A long edge member of a welded trolley frame, 900 mm long outside, which carries a robot arm and its table.
- Used at the top and, turned over, at the bottom; 2,400 a year.
- A plate is welded along its outer face, which is the top one in the upper place.
- Legs are welded on under both ends, with centres 20 mm from the ends. Cross members butt against its inner side.
- A sheet panel 1.5 mm thick screws to its outer side with four M4 screws, 8 mm long, at 106 and 420 mm each way from the middle, 28 mm below the plate. The panel comes off for service.
- Worst load from the arm: 700 N, 288 mm from one leg's centre.
- Workshop air; painted with the frame.

The load is modest: over the 860 mm between legs, 700 N × 288 × 572 / 860 makes 134 N m. A 40 × 40 × 4 square tube has a section modulus of about 5,800 mm³, so it sees 23 MPa. A thinner wall would carry that too, but the panel screws are tapped straight into the tube, and 4 mm gives M4 between five and six turns. That saves rivet nuts in every rail.

Square tube in S235 gives flat faces for plate, legs, cross members and panel, and welds without preparation. It is sawn square to the full 900 mm, so the cross members fit between the rails and no mitres are needed. All four holes are in one side, placed evenly about the middle, so the same rail serves at top and bottom when it is turned over.

The model, in build123d:

```python
"""Long rail, as it lies at the top: the origin is the middle of the tube, and the plate goes on at z = 20."""

from build123d import *

DOWN = (Align.CENTER, Align.CENTER, Align.MAX)
FRAME_L = 900
TUBE = 40
TUBE_WALL = 4
TUBE_R = 6
PANEL_SCREW_IN = 28
SIDE_SCREWS = (-420, -106, 106, 420)
PANEL_M = 4


def tube_holes(side, under):
    """Tapped holes of a tube along x: those in its side look to -y, toward the panel, those under it look down. This rail has none under it."""
    return [Pos(x, -TUBE / 2, TUBE / 2 - PANEL_SCREW_IN) * Rot(90, 0, 0) for x in side] + [Pos(x, 0, -TUBE / 2) * Rot(180, 0, 0) for x in under]


length = FRAME_L
side = SIDE_SCREWS
under = ()

with BuildPart() as tube:
    with BuildSketch(Plane.YZ):
        RectangleRounded(TUBE, TUBE, TUBE_R)
        RectangleRounded(TUBE - 2 * TUBE_WALL, TUBE - 2 * TUBE_WALL, TUBE_R - TUBE_WALL, mode=Mode.SUBTRACT)
    extrude(amount=length / 2, both=True)
    for at in tube_holes(side, under):
        with Locations(at):
            Cylinder(PANEL_M / 2, TUBE_WALL + 1, align=DOWN, mode=Mode.SUBTRACT)

result = tube.part
```
